Job: close the rear of a drone's battery case, hold what is inside, and present the charging socket. Datum: the case's rear face, depth counted inward, z up from the bay floor, in mm.

- Case mouth: 61.6 wide, z 0.2 to 26.2, wall 1.2; above it a hump 24.8 wide up to z 37.4.
- Screw ears on the case: (±20.5, −2) and (±14.4, 28.2), 1.7 pilot holes.
- Cells, 180 g: rear face at depth 15.6. Hold them through foam, 3 thick when squeezed, and only above z 9; their tabs lie below.
- Power plug: floats, and ends in a board at depth 17.2, centred at z 31.5. Plugging in pushes it back; allow 0.4 of travel.
- Balance socket: 14.9 × 5.8, 7 deep, centred at z 6.5, flush outside. Its board has holes at x ±10.5.
- Enclosure rated V-0.
- 400 a year.

Everything the cap does points inward, so I put it all on one plate and mould it without slides, in V-0 PC-ABS.

The plate is 1.5 mm thick and follows the case's end, hump and ears. A lip 1.5 mm high fits inside the mouth with 0.4 mm to spare on each side and guides it on. The four 2.2 mm tapping screws have only 0.1 mm round them in their 2.4 mm holes, so they locate the cap as well as clamp it.

A rib, 1.8 × 7 mm at its root and 16.8 long, ends 0.4 mm behind the plug's board. The plug can float, but the rib drives it home. Two buttresses reach 12.6 mm in at x ±20.5 and press the cells through foam pads. Each is a bar crossed by two uprights: thin walls that fill a 13 × 12 mm face without a thick lump to sink. They stand clear of the tabs. Their walls, 1.3 mm at the root, and the plug's 1.8 mm rib are still thick for a 1.5 mm plate, so expect sink marks on the outside behind them; nothing seats there.

The balance socket looks out through a 15.3 × 6.2 mm window. Its board screws to two bosses 5.5 mm high, which set the socket flush.

The part in CadQuery (millimetres):

```python
"""Battery cap. Closes the case. A lip guides it on, a rib backs the plug's board, two buttresses press on the cells, and two bosses carry the balance socket's board."""

import math
import cadquery as cq

DRAFT, SKIN, PLAY, FIT = 0.5, 1.1, 0.3, 0.2
SLOPE = math.tan(math.radians(DRAFT))
ROOT_R = 0.5  # inside corners and the roots of ribs
PAD_Z = 64
POD_T = 4
ARM_Z = PAD_Z - POD_T  # the battery bay's roof, above the ground
RIM_Z = 69
BODY_FRONT = -30.4
BAY_H = 26.6
BAY_PLAY = 0.4
BAY_Z = ARM_Z - BAY_H
BOARD_T = 1.6
ESC_Z = RIM_Z
ESC_REAR = 30.5
XT60_H = 8.2
XT60_BODY = 8
XT60_MOUTH = ESC_REAR + 0.5
XT60_Z = ESC_Z - XT60_H / 2
BUFFER_SET = 2.1
CASE_Y, CASE_WALL, CAP_T, CASE_L = BODY_FRONT + SKIN + BUFFER_SET, 1.2, 1.5, 85
CASE_HALF, CASE_H, CASE_R = 30.8, BAY_H - BAY_PLAY, 2.5  # at its mouth, from which it narrows by its core's draft
SKID_H = 0.15
CELLS_Y = CASE_WALL + 0.2
PACK_L = 68
FOAM_W = 13
FOAM_H = 12
FOAM_SET = 3
FOAM_X = 20.5
FOAM_Z = 15.5
PLUG_FLOAT, PLUG_Y = 0.4, XT60_MOUTH - CASE_Y  # the plug floats further than the case can move, and its shoulder meets the socket
KEEPER_W, KEEPER_Y, OVERTRAVEL = 21, PLUG_Y + XT60_BODY, 0.4  # the board behind the plug; the cap's rib drives it home past the latches' catch
HUMP_HALF = KEEPER_W / 2 + PLUG_FLOAT + CASE_WALL + PLAY
HUMP_H = ESC_Z + PLUG_FLOAT + CASE_WALL + FIT - BAY_Z
EAR_R = 2.5
PILOT_D = 1.7
CAP_HOLE_D = 2.4
EARS = [(s * x, z) for s in (-1, 1) for x, z in ((FOAM_X, -2), (HUMP_HALF + 2, CASE_H + 2))]
BALANCE_Z = 6.5
BALANCE_W = 14.9
BALANCE_H = 5.8
BALANCE_L = 7
TAP_SCREW_X = 10.5


def station(y):
    """An upright plane across the craft: its x is the craft's x, its y points up, and it faces forward."""
    return cq.Workplane("XZ", origin=(0, y, 0))


def both_sides(points):
    """A closed outline from its right half."""
    return [*points, *[(-x, y) for x, y in reversed(points)], points[0]]


def case_outline(inset=0.0):
    """The mouth of the battery case, seen from the rear; its sides lean in toward its roof."""
    half = CASE_HALF - inset
    return (
        cq.Sketch()
        .polygon(both_sides([(half, SKID_H + inset), (half - CASE_H * SLOPE, CASE_H - inset)]))
        .vertices()
        .fillet(CASE_R - inset)
        .reset()
    )


def add_ears(plan):
    """The case's four screw ears, seen from the rear: two hang from its floor, two stand on its roof against the hump."""
    root = EAR_R + 0.3
    return (
        plan.push(EARS)
        .circle(EAR_R)
        .reset()
        .push([(x, z - math.copysign(root / 2, z)) for x, z in EARS])
        .rect(2 * EAR_R, root)
        .reset()
        .push([(x - math.copysign(root / 2, x), z) for x, z in EARS if z > 0])
        .rect(root, 2 * EAR_R)
        .reset()
    )


def rib(plan, height):
    """A drafted rib or wall with a fillet all round its root."""
    floor = station(0).rect(4 * CASE_HALF, 4 * CASE_HALF).extrude(-SKIN)
    root = cq.selectors.BoxSelector((-CASE_HALF, -0.01, -CASE_HALF), (CASE_HALF, 0.01, CASE_HALF))
    return (
        station(0)
        .placeSketch(plan)
        .extrude(height, taper=DRAFT)
        .union(floor)
        .edges(root)
        .fillet(ROOT_R)
        .cut(floor)
    )


reach, lip = CASE_L - CELLS_Y - PACK_L - FOAM_SET, 2 * CASE_WALL + PLAY + 0.1
bosses = [(-TAP_SCREW_X, BALANCE_Z), (TAP_SCREW_X, BALANCE_Z)]

cover = (
    add_ears(case_outline())
    .push([(0, HUMP_H * 3 / 4)])
    .rect(2 * HUMP_HALF, HUMP_H / 2)
    .reset()
    .push(EARS)
    .circle(CAP_HOLE_D / 2, mode="s")
    .reset()
    .push([(0, BALANCE_Z)])
    .rect(BALANCE_W + 2 * FIT, BALANCE_H + 2 * FIT, mode="s")
    .reset()
    .clean()
)
cap = station(CAP_T).placeSketch(cover).extrude(CAP_T)
cap = cap.union(rib(case_outline(CASE_WALL + PLAY + 0.1), CAP_T))

# a drafted room with a round corner at its floor
inside = (
    cq.Sketch()
    .rect(2 * (CASE_HALF - lip - CASE_H * SLOPE), CASE_H - SKID_H - 2 * lip)
    .vertices()
    .fillet(2 * ROOT_R)
    .reset()
)
pocket = (
    cq.Workplane(cq.Plane(origin=(0, -CAP_T, (SKID_H + CASE_H) / 2), xDir=(1, 0, 0), normal=(0, 1, 0)))
    .placeSketch(inside)
    .extrude(CAP_T, taper=DRAFT)
    .faces(">Y")
    .edges()
    .fillet(ROOT_R)
)
cap = cap.cut(pocket)

backing = rib(cq.Sketch().rect(1.8, 7), CASE_L - KEEPER_Y - BOARD_T - OVERTRAVEL)
cap = cap.union(backing.translate((0, 0, XT60_Z - BAY_Z)))

# each is a bar crossed by two uprights, with the foam on its end
bar = SKIN + 2 * reach * SLOPE
crossings = cq.selectors.BoxSelector((-FOAM_W / 2 + 1, -bar, -1), (FOAM_W / 2 - 1, bar, 1))
buttress = rib(
    cq.Sketch()
    .rect(FOAM_W, bar)
    .rarray(FOAM_W / 2, 1, 2, 1)
    .rect(bar, FOAM_H)
    .reset()
    .clean()
    .vertices(crossings)
    .fillet(1.5 * ROOT_R)
    .reset(),
    reach,
)
for x in (-FOAM_X, FOAM_X):
    cap = cap.union(buttress.translate((x, 0, FOAM_Z)))

cap = cap.union(station(0).pushPoints(bosses).circle(EAR_R).extrude(BALANCE_L - CAP_T, taper=DRAFT))
cap = cap.cut(station(CAP_T - 1).pushPoints(bosses).circle(PILOT_D / 2).extrude(BALANCE_L))

result = cap
```
